A corkscrew's handle and knife turn on this pin, which also joins them to the two cheeks of the strut that stands on the bottle. Measured from the pin's mid-length, the cheeks lie from 3.6 to 4.8 mm on each side and their holes will follow this part; the handle's walls, 1.5 mm thick, end at 2.55 mm, and in each gap between sits a spring washer of 3.2 mm bore that must keep its squeeze. The strut brings 400 N across the pin, shared by both cheeks. Nothing may stand more than 7 mm from the middle, the tool is rinsed often, and the joint is never taken apart; 300,000 a year.

Setting a plain rivet would draw the cheeks together and crush the washers' squeeze. This one has a shoulder: a 2.8 mm shank ends at the inner face of the far cheek, and a 2.2 mm tenon passes through that cheek and is formed over. The cheeks therefore stay 7.2 mm apart however hard it is set.

The shank clears the washers' 3.2 mm bore. Each cheek brings 200 N, which is 53 MPa of shear in the tenon. The load steps 2.4 mm from the middle of the cheek to the middle of the handle's wall, so the shank bends under 480 N mm, about 220 MPa.

It is cold-headed from 304 stainless wire, which work-hardens in heading and needs no plating that setting could crack. Both ends are low domes 3.5 mm across and 1 mm high, 5.8 mm from the middle. Small heads suit cold heading and feel smooth in the hand.

CAD program (CadQuery, mm):

```python
"""Main rivet."""

import math

import cadquery as cq

RIVET_D = 2.8
DOME_D, DOME_RIM, DOME_H = 3.5, 0.4, 1
TENON_D = 2.2
FULCRUM_W = 9.6
FULCRUM_T = 1.2
CHEEK_Z = FULCRUM_W / 2 - FULCRUM_T


def dome(side):
    """Crown, middle and rim of the arc of a rivet's head on the upper (1) or lower (-1) cheek."""
    crown, rim = (FULCRUM_W / 2 + h for h in (DOME_H, DOME_RIM))
    half_angle = math.atan2(crown - rim, DOME_D / 2)
    radius = DOME_D / 2 / math.sin(2 * half_angle)
    middle = (radius * math.sin(half_angle), side * (crown - radius * (1 - math.cos(half_angle))))
    return (0, side * crown), middle, (DOME_D / 2, side * rim)


def rivet_shank(outside, inside):
    """Corners of a rivet's shank between two walls, from under its head over the shoulder to its tenon."""
    return [(RIVET_D / 2, outside), (RIVET_D / 2, -inside), (TENON_D / 2, -inside)]


grip = FULCRUM_W / 2
head, tail = dome(1), dome(-1)
rivet = (
    cq.Workplane("XZ")
    .moveTo(*head[0])
    .threePointArc(head[1], head[2])
    .lineTo(DOME_D / 2, grip)
    .polyline(
        [*rivet_shank(grip, CHEEK_Z), (TENON_D / 2, -grip), (DOME_D / 2, -grip), tail[2]],
        includeCurrent=True,
    )
    .threePointArc(tail[1], tail[0])
    .close()
    .revolve(360, (0, 0, 0), (0, 1, 0))
)

result = rivet
```
